Please design the part that closes the underside of a small servo. Measure from the centre of its joint with the metal shell, y toward the lead end.

- Shell: 20.5 × 40.5 mm, corner radius 2.5. Its end has a 0.8 mm rim round a rebate 1.2 mm deep.
- Circuit board: underside on the joint plane, 16.8 × 36.8 mm, widening to 18.8 from y = 11.8. It is 0.8 mm thick, and its corners are notched to 1.6 mm from the screws' axes. The motor's pins hold it at the far end, so support it only at the lead end. Leave 2 mm free beneath for wires and solder ends.
- Four 2 mm screws enter from below at ±7.75, ±17.75, with heads 3.8 × 1.66 mm that mustn't stand proud.
- Rubber lead relief: in the middle of the lead end, neck 6 mm wide and 3 mm high, made for a 1.75 mm wall. Squeeze it. Its flanges are as high as the neck, 7.8 mm wide and 1 mm thick; the inner one lies under the board.

Depth at most 4 mm below the joint. 20,000 a year.

The part needs bosses, lips and notches on several levels, and 20,000 a year pays for a mould, so it is injection moulded in PA6-GF30 with 1° of draft on the outer walls and the room inside. The lips, notches and screw holes are at most 2.6 mm deep and stay straight.

It is 3.5 mm deep with a 0.9 mm floor, which leaves 2.6 mm under the board. Lips 0.9 mm thick and 1 mm high enter the shell's rebate with 0.05 mm of play. The side lips end at y = ±11, short of the board's wide part. The lead end has no lip, because the relief opens that wall.

Corner bosses 6.2 mm across carry the screws. At the lead end they reach the joint plane and support the board. At the motor end they stop 0.3 mm lower, so that they can't bend the board against its soldered pins when the screws are tightened. Notches 1.8 mm high take the heads and leave 1.7 mm of plastic to clamp, or 1.4 mm where the motor-end bosses are lowered.

The relief's notch is 6 mm wide and 2.6 mm deep, so closing the case squeezes the 3 mm rubber by 0.4 mm.

The relief's inner flange has the same 2.6 mm between floor and board. At the neck's full 3 mm it would push the board's lead end up, by as much as the 0.4 mm that the rebate leaves above it, and bend the board against its pins. So the relief's designer is asked to lower that flange to 2.5 mm, taken off its top, which leaves 0.1 mm free under the board. The neck keeps its 3 mm and its squeeze.

The model, in CadQuery:

```python
"""Bottom cover. The origin is the centre of its underside, z up; the joint with the shell is at z = BOTTOM_H."""

import cadquery as cq

CASE_W = 20.5
CASE_L = 40.5
CASE_R = 2.5
DRAFT = 1
LEAD_IN, INSIDE_R = 0.3, 0.4
SLIP = 0.05  # play a side at the lips
BOTTOM_H = 3.5
CORNER_X, CORNER_Y = CASE_W / 2 - CASE_R, CASE_L / 2 - CASE_R
CORNERS = [(sx * CORNER_X, sy * CORNER_Y) for sy in (-1, 1) for sx in (-1, 1)]
CASE_SCREW_CLEAR = 2.2
LIP_T = 0.9
END_LIP_L = 9
BOTTOM_LIP_H, BOTTOM_LIP_L = 1, 22
RIM = 0.8
BOTTOM_FLOOR, BOTTOM_EDGE, HEAD_NOTCH_D, HEAD_NOTCH_H, CORNER_BOSS_D = 0.9, 0.5, 4.2, 1.8, 6.2
BOTTOM_WALL = RIM + SLIP + LIP_T
BOARD_RELIEF = 0.3  # room under the board's motor end
RELIEF_W = 6
RELIEF_NOTCH_H = BOTTOM_H - BOTTOM_FLOOR  # closing the case squeezes the relief on to the wires


def level(z):
    return cq.Workplane("XY", origin=(0, 0, z))


def lips(z, height, length):
    """Straight lips that locate in the shell's rebate, at both sides and at the -y end."""
    inset = RIM + SLIP + LIP_T / 2
    sides = (
        level(z)
        .rarray(CASE_W - 2 * inset, 1, 2, 1)
        .rect(LIP_T, length)
        .extrude(height)
        .edges(">Z and |Y")
        .chamfer(LEAD_IN)
    )
    end = (
        level(z)
        .center(0, inset - CASE_L / 2)
        .rect(END_LIP_L, LIP_T)
        .extrude(height)
        .edges(">Z and |X")
        .chamfer(LEAD_IN)
    )
    return sides.union(end)


outline = cq.Sketch().rect(CASE_W, CASE_L).vertices().fillet(CASE_R)
cover = (
    level(BOTTOM_H)
    .placeSketch(outline)
    .extrude(-BOTTOM_H, taper=DRAFT)
    .faces("<Z")
    .edges()
    .fillet(BOTTOM_EDGE)
)

# Room for the parts under the board, which rests on the corner bosses at the lead end
room = (
    cq.Sketch()
    .rect(CASE_W - 2 * BOTTOM_WALL, CASE_L - 2 * BOTTOM_WALL)
    .push(CORNERS)
    .circle(CORNER_BOSS_D / 2, mode="s")
    .reset()
    .clean()
    .vertices("<X or >X or <Y or >Y")
    .fillet(BOTTOM_EDGE)
)
cover = (
    cover.cut(level(BOTTOM_H).placeSketch(room).extrude(BOTTOM_FLOOR - BOTTOM_H, taper=DRAFT))
    .faces(cq.selectors.NearestToPointSelector((0, 0, BOTTOM_FLOOR)))
    .edges()
    .fillet(INSIDE_R)
)

# At the other end the motor holds the board, and the bosses stay clear of it
board_relief = (
    level(BOTTOM_H)
    .center(0, -(CASE_L / 2 - BOTTOM_WALL) / 2)
    .rect(CASE_W - 2 * BOTTOM_WALL, CASE_L / 2 - BOTTOM_WALL)
    .extrude(-BOARD_RELIEF, taper=DRAFT)
)
cover = cover.cut(board_relief).union(lips(BOTTOM_H, BOTTOM_LIP_H, BOTTOM_LIP_L))

# Open notches for the screw heads
head_notches = (
    cq.Workplane("XY")
    .rarray(2 * CORNER_X + HEAD_NOTCH_D, 2 * CORNER_Y + HEAD_NOTCH_D, 2, 2)
    .rect(2 * HEAD_NOTCH_D, 2 * HEAD_NOTCH_D)
    .extrude(HEAD_NOTCH_H)
    .edges("|Z")
    .fillet(HEAD_NOTCH_D / 2)
)
screw_holes = cq.Workplane("XY").pushPoints(CORNERS).circle(CASE_SCREW_CLEAR / 2).extrude(BOTTOM_H)
cover = cover.cut(head_notches).cut(screw_holes)

# Notch for the strain relief
relief_notch = (
    level(BOTTOM_H)
    .center(0, CASE_L / 2)
    .rect(RELIEF_W, 2 * BOTTOM_WALL + 1)
    .extrude(-RELIEF_NOTCH_H)
)
result = cover.cut(relief_notch)
```
